A robot's body hangs from its axle like a pendulum and needs weight at the bottom to swing upright. Two identical pieces, stacked on the floor of the shell, must together give at least 0.022 N m of righting moment at a right angle.

Datum: on the floor, under the axle, which is 38 mm higher; x sideways, y rearward. Drawer rails stand at x = ±32 and a bulkhead at y = 11.5. The floor curves up in front of y = -23.4. A sprung tongue, 14 mm wide, reaches back to y = 3.5 and must be free to lift.

Overhead is a treat funnel. Stay under 2.3 mm between x = ±6.6 at y = -13.5. From there the limit rises about 25° to the sides and 33° to the rear. Toward the front, the left side falls by 8° as far as y = -19.6, where the limit at x = -20 is 7.9 mm.

Screw bosses 4.8 mm across stand at (±23.5, 3.5). Damp gets in. 20,000 a year.

Weight counts most where it is lowest, so I spread steel over the floor instead of stacking it high. Each piece is a 4 mm plate of mild steel, pierced, blanked and zinc plated against the damp.

The outline is a U, 62.6 mm wide, that fills the floor from rail to rail and back to 0.3 mm from the bulkhead. A 17 mm gap in the middle leaves the tongue free. Forward of that the inner edges slant out to x = ±22, where the funnel is at least 8.7 mm up and clears the pair's 8 mm. Edges at x = ±20 would clear it at y = -13.5, but at (-20, -19.6) it is only 7.9 mm up, and the upper plate would foul it by 0.1 mm.

One plate weighs about 1,150 mm² x 4 mm x 7.85 g/cm³ = 36 g. Centred 36 and 32 mm below the axle, the two give 0.036 x 9.81 x 0.068 = 0.024 N m, which is enough.

The 5 mm holes drop over the bosses, and are wider than the plate is thick, which spares the punches. Corners are rounded to 2 mm.

CAD program (CadQuery, mm):

```python
"""Ballast. Two of these steel plates lie at the lowest point, round the funnel and the catch, and make the body a pendulum."""

import cadquery as cq

BALLAST_HALF = [(0, 5), (8.5, 5), (8.5, -2), (22, -10.5), (22, -22), (31.3, -22), (31.3, 11.2), (0, 11.2)]  # at x = 20 the upper plate would foul the funnel
BALLAST_T = 4
BALLAST_CORNER = 2
BALLAST_SCREWS = [(-23.5, 3.5), (23.5, 3.5)]
BALLAST_HOLE = 5


def whole(half):
    """The corners of a symmetric outline, from those of its right half."""
    return half[1:-1] + [(-x, y) for x, y in half[-2:0:-1]]


plate = (
    cq.Workplane("XY")
    .polyline(whole(BALLAST_HALF))
    .close()
    .extrude(BALLAST_T)
    .edges("|Z")
    .fillet(BALLAST_CORNER)
    .faces(">Z")
    .workplane(origin=(0, 0, BALLAST_T))
    .pushPoints(BALLAST_SCREWS)
    .hole(BALLAST_HOLE)
)

result = plate
```
